- Gives the balancing machine metal to drill away at the front end of a permanent-magnet rotor running at up to 3,000 rpm.
- Sits on a steel shaft collar, 38.04 mm across and 6.5 long, against the front face of the rotor core. It comes on from the front, over 30 mm seats.
- Must stay tight from cold to 120 C with nothing else holding it.
- Magnets start at the core's front face, at radii 38 to 41.5 mm; their field must not be shorted.
- Free length ahead of the core: 4 mm, up to a fixed steel plate. Fixed plastic parts surround it at 42.3 mm radius.
- Yearly need: 20,000.

The ring lies right against the magnets' ends, so steel would lead their field away. Brass is non-magnetic and, at about 8.5 g/cm³, gives up a useful mass for each drilled hole; aluminium would need three times the volume.

I blank it from 3 mm C260 sheet, which leaves 1 mm to the fixed plate. At 82 mm across it puts the drilled metal far out, yet clears the plastic parts by over 1 mm.

A blanked hole isn't accurate enough for a press fit, so the bore is finished to 37.96 mm, 0.08 under the collar. Brass outgrows steel by about 8e-6 x 100 x 38 = 0.03 mm at 120 C, and 0.05 of the grip remains. A 0.5 mm lead-in on one side starts it squarely on the collar.

CAD program (OpenSCAD, mm):

```openscad
// Front balance ring. It goes on the shaft's collar from the front, and slips freely over the smaller seats on its way.
// Z = 0 is the face against the core, with the lead-in; Z runs forward.

$fn = 180;

LEAD_IN = 0.5;
TIGHT = 0.04;  // the bore is this much under COLLAR_D and the collar as much over it: 0.08 of interference
COLLAR_D = 38;
BALANCE_D = 82;
BALANCE_T = 3;
FRONT_BALANCE_BORE = COLLAR_D - TIGHT;

bore = FRONT_BALANCE_BORE;

// Half a section of the ring, as [radius, z].
rotate_extrude()
    polygon([
        [bore / 2 + LEAD_IN, 0],
        [BALANCE_D / 2, 0],
        [BALANCE_D / 2, BALANCE_T],
        [bore / 2, BALANCE_T],
        [bore / 2, LEAD_IN]
    ]);
```
